Please design the lid of a toy quadcopter's body. Heights are from the ground, positions from the craft's centre, nose at −y, in mm.

It meets the lower shell at z 18.8. Four motors, 6.0 across, stand at x, y ±16.5 with their tops at z 22.9 and 0.8 shafts. Propeller hubs turn above them from z 24.4. The lower pods have outboard notches down to z 16.1 for locating you.

Four 1.2 screws come up on the diagonals, 14.7 from centre, with tips at z 20.9. There the lid must also press down the circuit board, top face z 18.3. A leg collar grips round each motor from z 19.0 to 21.9: bore 8.5, with three ribs on an 8.0 circle. Inboard it bridges your arm, with a gap 5.1 wide and open up to z 20.5.

A charge socket, 4.25 wide and 3.5 high, stands on the board at the tail. A switch knob leaves on the left, and five lamps shine out at the seam. Front-left and rear-right motors turn clockwise, the others anticlockwise; assemblers must see which. Yearly need: 100,000.

The lid is ABS, moulded between two plates with no slide, because every opening faces the pull or lies on the seam.

Over each motor stands a round cap, 8.3 mm across at the seam and slightly narrower above. The collar's ribs therefore squeeze it by about 0.15 mm each. Its roof is at z 24.0, 0.4 mm under the turning hub, and its inside clears the motor's top by 0.15 mm, so the motor is trapped without being crushed. The shaft passes through a 2.4 mm hole.

A tab on each cap drops into the pod's notch with 0.2 mm play and lines up the two halves.

Four 3.0 mm bosses end on the board and clamp it. Their blind 0.95 mm pilots let the 1.2 mm screws form their own thread over about 2.5 mm, the point included.

A hood covers the socket. One or two small pips on each arm show the motor's sense of rotation.

CAD program (CadQuery, mm):

```python
"""Upper shell."""

from math import cos, radians, sin, sqrt, tan
import cadquery as cq

PITCH = 33
POD_AT = PITCH / sqrt(2)
POD_ANGLES = (-45, 45, 135, 225)
PODS = [cq.Location((0, 0, 0), (0, 0, 1), angle) * cq.Location((POD_AT, 0, 0)) for angle in POD_ANGLES]
DRAFT = 1
SEAM = 18.8
BELLY = 6.5
TUB_X = 6.6
TUB = ((BELLY, 12.2, 13.3), (SEAM, 12.6, 14.4))  # height, half length at the rails and on the middle line
RAIL = ((6.2, 13.2), (7.5, 12.9), (9.0, 11.5))  # a keel of the lower shell: its rear half at the seam
ARM = ((-2.6, 2.25, 20.4), (-5.2, 2.35, 20.5), (-8.6, 3.75, 22.15), (-12.8, 5.0, 22.7))  # place, half width, top
ARM_WALL = 1.0
SPINE = (TUB[1], (20.8, 12.1, 13.7), (22.5, 11.1, 12.5), (23.5, 9.7, 10.7))  # as TUB
SHOULDER = (  # height, rear half; the nose mirrors the tail
    (SEAM, (*RAIL, (13.2, 8.4), (14.4, 6.3))),
    (20.8, ((6.25, 12.6), (7.5, 12.2), (9.0, 10.8), (12.6, 7.7), (13.7, 5.7))),
    (22.7, ((6.3, 11.3), (7.5, 10.8), (9.0, 9.4), (11.4, 6.6), (12.3, 4.7))),
    (24.1, ((6.35, 9.6), (7.5, 9.0), (8.6, 7.8), (9.6, 5.6), (10.0, 3.8))),
)
CANOPY_ROOM = ((SEAM - 1, 13.55, 6.1, 11.9, 13.6), (20.6, 12.7, 5.4, 11.15, 12.7), (21.7, 11.9, 4.8, 10.45, 11.9), (22.35, 11.2, 4.3, 9.7, 10.9))
SHOULDER_ROOM = ((21.8, ((7.2, 9.2), (8.4, 8.4), (10.5, 5.7), (11.4, 4.0))), (22.9, ((7.35, 8.6), (8.3, 7.9), (9.8, 5.4), (10.4, 3.7))))
EYE_X, EYE_D = 7.6, 1.2
CHARGE_EYE_X = -4.5
PORT_Y, HOOD_Y, PORT_PLAY = 12.5, 11.5, 0.1
PIP_D = 0.9
PIP_PITCH = 1.2
ARM_PIP_AT = -8.9
PAD_W = 7.1
PAD_FRONT = -14.9
BAND_R = 4.15
CAP_BORE_R = 3.08
CAP_GAP = 0.15
TAB_ANGLE = 94
TAB_BOTTOM = 16.3
CAP = ((BAND_R, SEAM), (4.1, 21.6), (4.02, 22.95), (3.5, 23.75), (2.4, 24.0))
SHAFT_HOLE_D = 2.4
SCREW_AT = -8.6
SCREW_SEAT = 15.9
SCREW_L = 5
PILOT_D = 0.95
BOSS_D = 3.0
MOTOR_L = 13
MOTOR_Z = 9.9
BOARD_Z, BOARD_T = 17.5, 0.8
BOARD_TOP = BOARD_Z + BOARD_T
SWITCH_X = 11.0
SOCKET_W = 4.25
SOCKET_H = 3.5


def polar(radius, angle):
    return (radius * cos(radians(angle)), radius * sin(radians(angle)))


def figure(z, points, radius):
    """A polygon with rounded corners."""
    wire = cq.Wire.makePolygon([cq.Vector(x, y, z) for x, y in points], close=True)
    return wire.fillet2D(radius, wire.Vertices())


def loft(sections):
    return cq.Workplane(obj=cq.Solid.makeLoft(sections))


def on_pods(body):
    """A copy of a body at each pod."""
    return cq.Workplane(obj=cq.Compound.makeCompound([body.val().moved(pod) for pod in PODS]))


def both_ends(half):
    """An outline from its half on one side of the x axis."""
    return [*half, *((x, -y) for x, y in reversed(half))]


def bowed_plan(z, corner, tip, side=()):
    """A plan with bowed nose and tail, and the given corners along each side."""
    x = 6 if side else TUB_X
    plan = cq.Workplane("XY", origin=(0, 0, z)).moveTo(-x, corner)
    for way in (1, -1):
        plan = plan.threePointArc((0, way * tip), (way * x, way * corner))
        for a, b in both_ends([(x, corner), *side])[1:]:
            plan = plan.lineTo(way * a, way * b)
    return plan.close().val()


def arm_section(x, half, z_open, z_back, radius):
    """The section of half an arm: open at the seam, rounded at its back."""
    lean = abs(z_back - z_open) * tan(radians(2 * DRAFT))
    points = [(-half, z_open), (half, z_open), (half - lean, z_back), (lean - half, z_back)]
    wire = cq.Wire.makePolygon([cq.Vector(x, y, z) for y, z in points], close=True)
    return wire.fillet2D(radius, [v for v in wire.Vertices() if abs(v.Z - z_back) < 1e-6])


def sector(z, angle, reach=6):
    """A wedge on the outboard side of a pod."""
    return (
        cq.Workplane("XY", origin=(0, 0, z))
        .polyline([(0, 0), polar(reach, -angle / 2), (reach, 0), polar(reach, angle / 2)])
        .close()
    )


def turned(points, *fillets):
    """A body of revolution about z; fillets are (point, radius)."""
    wire = cq.Wire.makePolygon([cq.Vector(x, 0, z) for x, z in points], close=True)
    for (x, z), radius in fillets:
        corner = min(wire.Vertices(), key=lambda v: (v.X - x) ** 2 + (v.Z - z) ** 2)
        wire = wire.fillet2D(radius, [corner])
    return cq.Workplane("XZ").add(wire).toPending().revolve(360, (0, 0, 0), (0, 1, 0))


def pips(count, height):
    """A row of small cones along x; they pair a propeller with its motor."""
    return cq.Compound.makeCompound(
        [cq.Solid.makeCone(PIP_D / 2, PIP_D / 3, height, cq.Vector(k * PIP_PITCH, 0, 0)) for k in range(count)]
    )


def tab_outline(play=0):
    """The tab of the motor cap, or with play its notch in the pod."""
    cone = cq.Solid.makeCone(BAND_R + 0.02, BAND_R + 0.4, 4.5, cq.Vector(0, 0, TAB_BOTTOM - 1))
    section = arm_section(0, 3.2 + play, SEAM + 2, TAB_BOTTOM - play, 1 + play)
    return (
        sector(TAB_BOTTOM - 1, TAB_ANGLE + 30 * play)
        .extrude(4.3)
        .intersect(cq.Workplane(obj=cone))
        .intersect(cq.Workplane("YZ").add(section).toPending().extrude(5))
    )


def nose_pad(end, back):
    """The flat on the nose, above the lower shell's dummy lens, from the seam to a height; back: how far its end leans in."""
    return loft([figure(z, [(-x, PAD_FRONT + y), (x, PAD_FRONT + y), (x + 0.8, y - 12.7), (-x - 0.8, y - 12.7)], 0.3)
                 for z, x, y in ((SEAM, PAD_W / 2 + 0.06, 0), (end, PAD_W / 2 - 0.06, back))])


def eyes():
    """The LEDs shine through four holes in the seam, the charge lamp through a fifth at the tail."""
    nose = (
        cq.Workplane("XZ", origin=(0, -12.6, SEAM))
        .pushPoints([(-EYE_X, 0), (EYE_X, 0)])
        .circle(EYE_D / 2)
        .extrude(3.4 / 2, both=True)
    )
    tail = (
        cq.Workplane("XZ", origin=(0, 12.6, SEAM))
        .pushPoints([(-EYE_X, 0), (EYE_X, 0), (CHARGE_EYE_X, 0)])
        .circle(EYE_D / 2)
        .extrude(3.4 / 2, both=True)
    )
    return nose.union(tail)


def ports():
    """Openings for the switch's knob and for the charge socket, whose body the two shells hold."""
    knob = (
        cq.Workplane("YZ", origin=(SWITCH_X + 1.5, 0, SEAM + 0.1))
        .rect(7, 2.8)
        .extrude(3)
        .edges("|X")
        .fillet(0.8)
    )
    socket = cq.Workplane("XY", origin=(0, PORT_Y, BOARD_TOP - PORT_PLAY)).box(
        SOCKET_W + 3 * PORT_PLAY, 5.6, SOCKET_H + 2 * PORT_PLAY, centered=(True, True, False)
    )
    return knob.union(socket)


def upper_arm():
    """Arm and motor cap from outside, with the tab that closes the pod's notch."""
    tab = turned(
        [(CAP_BORE_R + 0.11, TAB_BOTTOM - 0.5), (BAND_R - 0.04, TAB_BOTTOM - 0.5), (BAND_R, SEAM), (CAP_BORE_R + 0.07, SEAM)]
    ).intersect(tab_outline())
    return (
        turned([(0, SEAM), *CAP, (0, CAP[-1][1])], (CAP[1], 4), (CAP[2], 2), (CAP[3], 1), (CAP[4], 0.8))
        .union(tab)
        .union(loft([arm_section(x, half, SEAM, top, 0.55 * half) for x, half, top in ARM]))
    )


def upper_arm_room():
    top = MOTOR_Z + MOTOR_L + CAP_GAP
    room = loft([arm_section(x, half - ARM_WALL, SEAM - 1, z - ARM_WALL, 0.45 * (half - ARM_WALL)) for x, half, z in ARM])
    return room.union(
        turned([(0, SEAM - 0.3), (CAP_BORE_R, SEAM - 0.3), (CAP_BORE_R + 0.07, SEAM), (CAP_BORE_R, top), (0, top)], ((CAP_BORE_R, top), 0.45))
    )


def upper_arm_openings():
    shaft = cq.Workplane("XY", origin=(0, 0, MOTOR_Z + MOTOR_L - 1)).circle(SHAFT_HOLE_D / 2).extrude(3)
    return (
        cq.Workplane("XY", origin=(0, 0, 22.4))
        .pushPoints([(0, -6.5 / 2), (0, 6.5 / 2)])
        .rect(1.9, 1.9)
        .extrude(2)
        .edges("|Z")
        .fillet(0.2)
        .union(shaft)
    )


def upper_hull():
    shoulder = loft([figure(z, both_ends(half), 0.4) for z, half in SHOULDER])
    hood = (  # over the charge socket
        cq.Workplane("XY", origin=(0, HOOD_Y, SEAM))
        .placeSketch(cq.Sketch().rect(SOCKET_W + 2.6, 4.8).vertices().fillet(0.5))
        .extrude(SOCKET_H + 0.95, taper=2 * DRAFT)
    )
    hull = (
        loft([bowed_plan(*row) for row in SPINE])
        .union(shoulder.add(shoulder.mirror("YZ")).add(nose_pad(21.3, 2)).add(hood))  # the pad runs out steeply, so that its lip fills
        .union(on_pods(upper_arm()))
    )
    for k, pod in enumerate(PODS):
        place = pod * cq.Location((ARM_PIP_AT, 0, 21.9), (0, 0, 1), 180)
        hull = hull.union(cq.Workplane(obj=pips(1 + k % 2, 0.85).moved(place)))
    return hull


def upper_room():
    shoulder = loft([figure(z, both_ends(half), 0.4) for z, half in SHOULDER_ROOM])
    return (
        loft([bowed_plan(z, corner, tip, [(x, y)]) for z, x, y, corner, tip in CANOPY_ROOM])
        .union(shoulder.add(shoulder.mirror("YZ")))
        .union(on_pods(upper_arm_room()))
        .union(eyes())
        .union(ports())
    )


def upper_bosses():
    """They press the board down and take the screws."""
    above = cq.Workplane(cq.Plane((0, 0, 3.15), (1, 0, -0.35), (0.35, 0, 1))).rect(10, 10).extrude(5)
    boss = cq.Workplane(obj=cq.Solid.makeCone(BOSS_D / 2, BOSS_D / 2 + 0.035, 4)).cut(above)
    return on_pods(boss.translate((SCREW_AT, 0, BOARD_TOP)))


def pilot_holes():
    floor = SCREW_SEAT + SCREW_L + 0.55
    hole = turned([(0, BOARD_TOP - 0.2), (PILOT_D / 2 + 0.3, BOARD_TOP - 0.2), (PILOT_D / 2, BOARD_TOP + 0.15), (PILOT_D / 2, floor - 0.4), (0.15, floor), (0, floor)])
    return on_pods(hole.translate((SCREW_AT, 0, 0)))


result = (
    upper_hull()
    .cut(on_pods(upper_arm_openings()))
    .cut(upper_room())
    .union(upper_bosses())
    .cut(pilot_holes())
)
```
